A robot arm turns on a 40 × 52 × 7 mm ball bearing. This part holds the bearing's inner ring down on the hub and carries the arm's shoulder bracket. Datum: turning axis, at the top of the bearing.

1. The inner ring is 43.7 mm outside. The outer ring, which stands still, has a 48.3 mm bore. Rubber seals, fixed in the outer ring, fill the space between the two.
2. A fixed clamp with a 49.4 mm bore lies round this part, at the same height.
3. The hub's top is a rim from 24 to 40 mm diameter, 0.2 mm below the bearing's.
4. The hub has M2.5 threads at (±7.5, ±15.8) for this part alone, and at (±17.5, 0) and (0, ±17.5) for screws that also hold the bracket on top.
5. The arm tips it with 1.2 N·m and weighs 7 N.
6. 400 are needed a year.

The disc must press on the inner ring all round and touch nothing that stands still. The seal stands still too, so the diameter must lie between 40 and 43.7 mm. A 47.4 mm disc would clear the fixed clamp by 1 mm, but it would reach 1.85 mm out over the seal, and only the seal's own slight recess would keep the two from rubbing. So the disc is 43 mm. It bears on the ring from 40 to 43 mm, stays off the seal even if it sits 0.2 mm off centre in its screw holes, and leaves a 3.2 mm gap to the fixed clamp.

It is flat, so it is simply laser-cut from 1.5 mm aluminium and anodised. The ring stands 0.2 mm above the hub, so the screws pull the disc down onto the ring first and nip it.

All eight holes are 2.9 mm, free for M2.5. The four at (±7.5, ±15.8) clamp the bearing before the bracket goes on, so the turntable can be finished and turned by hand first. The other four then hold bracket and disc together, and the arm's tipping moment goes straight into the hub.

The middle is open, 20 mm wide, and the metal laps 2 mm over the hub's inner edge.

CAD program (build123d, mm):

```python
"""Turntable disc. Clamps the bearing's inner ring on the hub's shoulder."""

from build123d import *

SHEET = 1.5
M25_FREE = 2.9
HUB_POCKET_D = 24
DISC_D = 43  # stays on the bearing's inner ring, 43.7 outside, and off the seal
DISC_SCREWS = [(x, y) for x in (-7.5, 7.5) for y in (-15.8, 15.8)]
SEAT_SCREWS = [(17.5, 0), (0, 17.5), (-17.5, 0), (0, -17.5)]

with BuildPart() as disc:
    with BuildSketch():
        Circle(DISC_D / 2)
        Circle(HUB_POCKET_D / 2 - 2, mode=Mode.SUBTRACT)
        with Locations(*DISC_SCREWS, *SEAT_SCREWS):
            Circle(M25_FREE / 2, mode=Mode.SUBTRACT)
    extrude(amount=SHEET)

result = disc.part
```
